Our shop press has a cylinder unit that rolls sideways along two steel rails and is then clamped. I need the yoke that joins its four rollers to the stud from which the cylinder hangs.

Take the stud's vertical axis and the height of the roller axes as datum.

- Stud: 30 mm in diameter, passing through freely.
- Clamping washer: 56 mm outside, 31 mm inside, its underside 34 mm above the roller axes.
- Rollers: 69 mm either side of the stud along the rails. Each turns on a bolt with an M16 end 20 mm long and a 20 mm shoulder. The shoulders seat on two upright faces 191 mm apart.
- Rails: their tops are 20 mm below the roller axes, and the yoke must not touch them.

Clamping presses the washer down with about 5 kN. The rollers share this equally, with their contact centred 124 mm from the stud's axis, measured across the rails. The sheds are dusty and unheated. Volume is 200 a year.

Five kilonewtons enter at the middle and leave at four corners, so the yoke is an H: a cross bar under the washer and an arm along each rail. Sand-cast iron gives that shape cheaply at 200 a year, with 2° of draft.

- **Cross bar:** 84 mm wide and 30 mm high. Half the load at 124 mm makes 310 Nm. Beside the stud hole about 52 mm of width is left, so the stress is 310,000/(52 x 30²/6) = 40 MPa, even without counting the boss.
- **Boss:** it rises 18 mm to the washer's height and is 60 mm across at the top, enough for the 56 mm washer. Only this face needs turning.
- **Arms:** 34 mm wide, so the M16 holes stay blind with 23 mm of thread. Both outer sides are milled parallel, because the bolt shoulders square themselves on them.
- **Underside:** 14 mm below the roller axes, which keeps it 6 mm higher than the rails' tops.
- **Stud hole:** 31 mm, half a millimetre free all round.

The inner corners have 20 mm radii.

CAD program (CadQuery, mm):

```python
"""Yoke."""

from math import radians, tan
import cadquery as cq

DRAFT = 2
POINT = 1 / tan(radians(59))  # height of a drill's point for each mm of radius
M16 = (16, 2)
M30 = (30, 3.5)
ROLLER_X = 69
YOKE_L, YOKE_W, YOKE_FOOT, YOKE_H, YOKE_TOP = 176, 191, -14, 30, 34


def drill(d, depth, tap, tap_depth):
    """A tapped hole's tool, from the origin along +Y."""
    return (
        cq.Workplane("XY")
        .polyline(
            [
                (0, 0),
                (tap[0] / 2, 0),
                (tap[0] / 2, tap_depth),
                (d / 2, tap_depth),
                (d / 2, depth),
                (0, depth + d / 2 * POINT),
            ]
        )
        .close()
        .revolve(360, (0, 0, 0), (0, 1, 0))
    )


def yoke_casting():
    outline = (
        cq.Sketch()
        .rect(YOKE_L, YOKE_W + 8)
        .push([(-YOKE_L / 2, 0), (YOKE_L / 2, 0)])
        .rect(YOKE_L - 84, YOKE_W - 68, mode="s")
        .reset()
        # the inner corners of the two side openings
        .vertices(cq.selectors.BoxSelector((-43, -YOKE_W / 2, -1), (43, YOKE_W / 2, 1)))
        .fillet(20)
    )
    rise = YOKE_TOP - YOKE_FOOT - YOKE_H
    boss = cq.Solid.makeCone(39, 39 - rise / 2, rise, pnt=cq.Vector(0, 0, YOKE_FOOT + YOKE_H))
    return (
        cq.Workplane("XY", origin=(0, 0, YOKE_FOOT))
        .placeSketch(outline)
        .extrude(YOKE_H, taper=DRAFT)
        .union(cq.Workplane(obj=boss))
        # the foot of the boss is the largest round edge
        .edges("%CIRCLE")
        .edges(cq.selectors.RadiusNthSelector(-1))
        .fillet(3)
    )


yoke_holes = (
    drill(14, 27, M16, 23)
    .translate((ROLLER_X, -YOKE_W / 2, 0))
    .mirror("XZ", union=True)
    .mirror("YZ", union=True)
)

result = (
    yoke_casting()
    .intersect(cq.Workplane("XY").box(2 * YOKE_L, YOKE_W, 4 * YOKE_TOP))
    .faces(">Z")
    .workplane(origin=(0, 0, 0))
    .hole(M30[0] + 1)
    .cut(yoke_holes)
)
```
